- The moving lower jaw that holds a small meter on a DIN rail. Lifting the meter pushes it down; the meter may also be snapped on.
- Datum: d from the meter's back, h from mid-height.
- Rail lips lie at d = 4.2 to 5.2; the lower edge falls between h = -16.0 and -16.6. The jaw must press every such rail forward and move 3.0 down.
- Guide channel: 14.8 wide, d = 1.2 to 3.2, h = -36.2 to -21. Its back is open over 10.4. Above it a recess reaches d = 5.2.
- Below h = -36.2 the room widens to d = 7.8. The channel's end there is the upper stop; its top edge is the lower stop.
- Spring below: 4.8 outside, 0.7 wire, centred at d = 5.1, top at h = -37.9 at rest; up to 23 N.
- Dry, -25 to 55 °C. 100,000 a year.

Acetal slides dry against the case and moulds in one piece. A plate 14.4 x 1.5 mm runs in the channel with 0.2 at each side, and a head 10 mm wide passes through the open back.

At d = 4.2 the seat rests at h = -15.7, above the narrowest rail's edge, so every rail pushes it down. It slopes by 20 degrees and wedges the lip forward. The nose reaches 1.2 mm further up behind the lip, with a ramp at its back for snapping on.

The foot is 1.6 mm thick. It meets the upper stop and carries a 3 mm peg that centres the spring. The spring pushes 2.95 mm off the plate's middle, so the plate sees 23 x 2.95 / 5.4 = 13 MPa, low for acetal. A step under the head meets the channel's top edge after 3 mm.

The model, in CadQuery:

```python
"""Rail catch. The sprung lower hook of the rail foot"""

from math import radians, tan
import cadquery as cq

WIDTH = 18
SIDE = 1.2
WALL = 1.2
RIB = 1
FLOOR = 1.6
DRAFT = 0.5
PLAY = 0.2
LOOSE = 0.3
SEAM = WIDTH - SIDE
INNER_W = WIDTH - 2 * (FLOOR + PLAY)
LEAN = (SEAM - FLOOR) * tan(radians(DRAFT))
RAIL_FLOOR = 5.2
RAIL_TOP = 18.7
RAIL_LIP = 1
RAIL_LOW = -RAIL_TOP
RAIL_SEAT, SEAT_SLOPE = 34.4, 20  # the catch at rest: every rail pushes it back, and its seat wedges the lip to the floor
CATCH_TRAVEL = round(2 * RAIL_TOP - RAIL_SEAT, 1)  # 0.4 more than lifts the case's fixed upper hook, 1.7 deep, off a rail of 35.3
CATCH_W, CATCH_T, CATCH_FOOT = 10, 1.5, 1.6
CATCH_LIP, CATCH_REACH, CATCH_EDGE = 3.2, 1.2, 0.5  # lets the tilted case off a rail that lies on a plate
CHANNEL_TOP = -21
CHANNEL_LOW = -36.2
SPRING_AT = 5.1
SPRING_OD = 4.8
SPRING_WIRE = 0.7

back, seat, foot = WALL + PLAY, RAIL_TOP - RAIL_SEAT, CHANNEL_LOW - LEAN
neck, face, tip = CHANNEL_TOP + LEAN + CATCH_TRAVEL, RAIL_FLOOR - LOOSE, seat + CATCH_REACH
wedge = [(seat + (RAIL_FLOOR - RAIL_LIP - d) * tan(radians(SEAT_SLOPE)), d) for d in (face, CATCH_LIP)]

plate = cq.Workplane("XY", origin=(0, foot - CATCH_FOOT, back)).box(
    INNER_W, RAIL_LOW - foot + CATCH_FOOT, CATCH_T, centered=(True, False, False)
)

# head with the rail's seat and a ramped nose
head = (
    cq.Workplane("YZ")
    .polyline([
        (CHANNEL_TOP, back), (CHANNEL_TOP, back + CATCH_T), (neck, back + CATCH_T), (neck, face), *wedge,
        (tip - LOOSE, CATCH_LIP), (tip, CATCH_LIP - LOOSE), (tip, CATCH_LIP - LOOSE - CATCH_EDGE),
        (seat - RIB, PLAY), (neck, PLAY), (RAIL_LOW, back),
    ])
    .close()
    .extrude(CATCH_W / 2, both=True)
)

# foot: the spring's seat and the upper stop
stop = (
    cq.Workplane("XY", origin=(0, foot - CATCH_FOOT / 2, back + CATCH_T))
    .rect(INNER_W, CATCH_FOOT)
    .extrude(SPRING_AT + SPRING_OD / 2 - back - CATCH_T, taper=DRAFT)
)
peg = (
    cq.Workplane("XZ", origin=(0, foot - CATCH_FOOT, SPRING_AT))
    .circle(SPRING_OD / 2 - SPRING_WIRE - PLAY)
    .extrude(WALL, both=True)
)

result = plate.union(head).union(stop).union(peg)
```
